We need a cross piece on top of the two main rails, just ahead of the engine. It is welded in place; one per machine, 300 a year.

Measure from the machine's centreline, right positive, and from the top of the rails.
- The rails are 60 mm wide, centred at ±150 mm.
- Two 40 mm square posts stand on the piece at ±141 mm. They start 40 mm above the rails.
- A lengthwise 40 mm tube lies on it at +263 mm, at that same height. It carries the fuel tank and battery and presses down with 500 N, three times that over bumps.
- A lug stands on it at -60 mm. The screw in this lug tensions a drive belt and pushes back with up to 3.2 kN, 22 mm above the piece's top.

It lives under the hood, with oil and dust.

This piece is a short beam with one overhang, and the belt screw also bends and twists it. A closed section suits twisting, so I use 40 × 40 × 3 mm S235 box tube. It matches the posts' width and gives the 40 mm height they need.

The length is 463 mm. It runs from the left rail's outer face to the outer face of the lengthwise tube, so both rails and that tube bear on it fully.

The screw's 3.2 kN acts 60 mm from one rail, across a 240 mm gap. That is 144 N m, or about 30 MPa. It also twists the tube with 3.2 kN × 42 mm = 134 N m. Over a bump, 1.5 kN acts 83 mm outside the right rail, which adds 125 N m in the other direction. These are modest for S235.

Everything is welded on, so two square saw cuts finish it and no holes weaken it.

CAD program (build123d, mm):

```python
"""Front outrigger. z runs to the right from the left rail's outer face, 180 mm left of the machine's centreline; x runs forward and y up from the tube's axis, 20 mm above the rails."""

from collections import namedtuple
from build123d import *

Bar = namedtuple("Bar", "kind w h wall length holes", defaults=[()])  # a sawn length, along z from 0
THREAD_PITCH = {5: 0.8, 6: 1, 8: 1.25, 10: 1.5, 12: 1.75, 14: 2, 16: 2}
DRILL_POINT = 0.182  # height of a 140 degree point, in diameters
RAIL_X = 150
OUTER_X = 263
FRONT_OUTRIGGER = Bar("box", 40, 40, 3, OUTER_X + RAIL_X + 50)


def toward(at, way):
    return Location(Plane(at, z_dir=way))


def flat(point):
    return Vector(point[0], point[1], 0)


def outline(points, radius=0):
    face = Face(Wire.make_polygon([flat(p) for p in points]))
    face = face.fillet_2d(radius, face.vertices()) if radius else face
    return face if face.normal_at().Z > 0 else -face


def machine(table):
    for kind, d, depth, way, spots in table:
        section = [(0, 0), (d / 2, 0), (d / 2, depth), (0, depth)]
        if kind == "blind tap":
            core, floor = d - THREAD_PITCH[d], depth + 2 * THREAD_PITCH[d]
            section[3:] = [(core / 2, depth), (core / 2, floor), (0, floor + DRILL_POINT * core)]
        if kind == "blind ream":
            section[3:] = [(d / 2 - 0.1, depth), (d / 2 - 0.1, depth + 1), (0, depth + 1)]
        tool = Solid.revolve(Plane.XZ * outline(section), 360, Axis.Z)
        add([toward(spot, way) * tool for spot in spots], mode=Mode.SUBTRACT)


bar = FRONT_OUTRIGGER

with BuildPart() as piece:
    with BuildSketch():
        if bar.kind == "box":
            RectangleRounded(bar.w, bar.h, 1.5 * bar.wall)
            RectangleRounded(bar.w - 2 * bar.wall, bar.h - 2 * bar.wall, 0.5 * bar.wall, mode=Mode.SUBTRACT)
        elif bar.kind == "rect":
            Rectangle(bar.w, bar.h)
        else:
            Circle(bar.w / 2)
            if bar.wall:
                Circle(bar.w / 2 - bar.wall, mode=Mode.SUBTRACT)
    extrude(amount=bar.length)
    machine(bar.holes)

result = piece.part
```
